- Job: the connection and control panel at the tail of an indoor drive base.
- Datum: the frame's rear face, on the centre line at floor level; y left, z up.
- Frame: M4 threads at y = ±96, z = 66 and 92, round an opening 180 wide from z = 64 to 100.
- Fittings: 19 mm power button, 45 × 26 gauge, 20 mm charge socket, 6 mm aerial thread, and two 16 mm sockets for the load.
- The load's plugs stay in while driving. Each stands 38 mm off its panel, and its cable's bend needs 25 more.
- A sprung bumper, open in front of the panel, can be pushed to 18 mm behind the datum face. Plugs and cables must stay inside that.
- Above z = 100 the opening is 208 wide, between the frame's walls, and there are 80 mm of free depth inside the frame.
- The deck lies at z = 150. Dripping water must not collect.
- 300 a year.

On a flat panel the load's plugs and cable bends would reach 63 mm out, far beyond the pressed bumper. So only the lower half is flat on the frame. The upper half steps forward 63.5 mm, and the two 16 mm sockets sit there at z = 130. A plug and its bend then end about level with the lower half.

Two bends in 2 mm DC01 make the step, so it is one laser-cut piece, 206 mm wide, powder coated. The ledge between the halves falls 3 mm towards the tail and drains outward.

The lower half carries the rest: button, gauge, charge socket and aerial, in a row at z = 84. The button and gauge sit side by side, and the charge socket has the far side to itself. Four M4 screws near the side edges hold the panel, and the top edge stays 0.5 mm under the deck.

The model, in CadQuery:

```python
"""Rear panel. Its origin lies on the lower half's outer face, on the centre line, 2 mm behind the datum face and 84 above the floor. Its x runs to the robot's right, its y up, its z outward. Its upper half steps forward into a recess for the load's two plugs."""

import cadquery as cq

SIDES = (1, -1)  # right, left
CLEAR = {3: 3.4, 4: 4.5, 5: 5.5, 6: 6.6, 8: 9}  # clearance holes by thread
SKIN, SKIN_BEND = 2, 2
SLIDE_PLAY = 0.5
DECK_Z = 150
SHELL_TOP = DECK_Z - SLIDE_PLAY
PORT_Z = 84
LIP_X = 323.5
STERN_X = -LIP_X
REAR_X, REAR_HALF, REAR_LOW, REAR_SCREW_Y, REAR_SCREW_Z = STERN_X - SKIN, 103, 57, 96, (66, 92)
RECESS_X, RECESS_SILL, RECESS_FLOOR, RECESS_Z = -262, 108, 111, 130  # the load's plugs and their cables' bends stay inside the pressed bumper; the floor drains aft
SWITCH_Y, GAUGE_Y, CHARGE_Y, AERIAL_Y, ACCESSORY_Y, SAFETY_Y = -50, -8, 76, -76, 50, -50
SWITCH_THREAD, GAUGE_BODY, ACCESSORY_THREAD, CHARGE_THREAD, AERIAL_THREAD = 19, (45, 26), 16, 20, 6


def folded(points, thick, radius):
    """Section of a bent sheet: one face runs through the points, the metal lies to their left."""
    line = [cq.Vector(*p) for p in points]
    left = [cq.Vector(0, 0, 1).cross((b - a).normalized()) for a, b in zip(line, line[1:])]
    other = [p + (m + n) * (thick / (1 + m.dot(n))) for p, m, n in zip(line, [left[0], *left], [*left, left[-1]])]
    section = cq.Sketch().polygon([*line, *reversed(other), line[0]])
    for k in range(1, len(line) - 1):
        inner, outer = (other, line) if left[k - 1].cross(left[k]).z > 0 else (line, other)
        for corner, r in ((outer[k], radius + thick), (inner[k], radius)):
            section = section.reset().vertices(cq.selectors.NearestToPointSelector(corner.toTuple())).fillet(r)
    return section.reset()


REAR_HOLES = [(s * REAR_SCREW_Y, z) for s in SIDES for z in REAR_SCREW_Z]

deep = REAR_X - RECESS_X
section = folded([(z - PORT_Z, out) for z, out in ((SHELL_TOP, deep), (RECESS_FLOOR, deep), (RECESS_SILL, 0), (REAR_LOW, 0))], SKIN, SKIN_BEND)
outer_face = cq.Workplane("XY")
recess_face = cq.Workplane("XY", origin=(0, 0, deep))

panel = cq.Workplane("YZ").workplane(offset=-REAR_HALF).placeSketch(section).extrude(2 * REAR_HALF)
panel = (
    panel.copyWorkplane(outer_face)
    .pushPoints([(y, z - PORT_Z) for y, z in REAR_HOLES])
    .hole(CLEAR[4], SKIN)
)
for y, thread in ((SWITCH_Y, SWITCH_THREAD), (CHARGE_Y, CHARGE_THREAD), (AERIAL_Y, AERIAL_THREAD)):
    panel = panel.copyWorkplane(outer_face).pushPoints([(-y, 0)]).hole(thread + 0.2, SKIN)
panel = (
    panel.copyWorkplane(outer_face)
    .pushPoints([(-GAUGE_Y, 0)])
    .rect(GAUGE_BODY[0] + 0.4, GAUGE_BODY[1] + 0.4)
    .cutBlind(-SKIN)
)
panel = (
    panel.copyWorkplane(recess_face)
    .pushPoints([(-y, RECESS_Z - PORT_Z) for y in (ACCESSORY_Y, SAFETY_Y)])
    .hole(ACCESSORY_THREAD + 0.2, SKIN)
)

result = panel
```
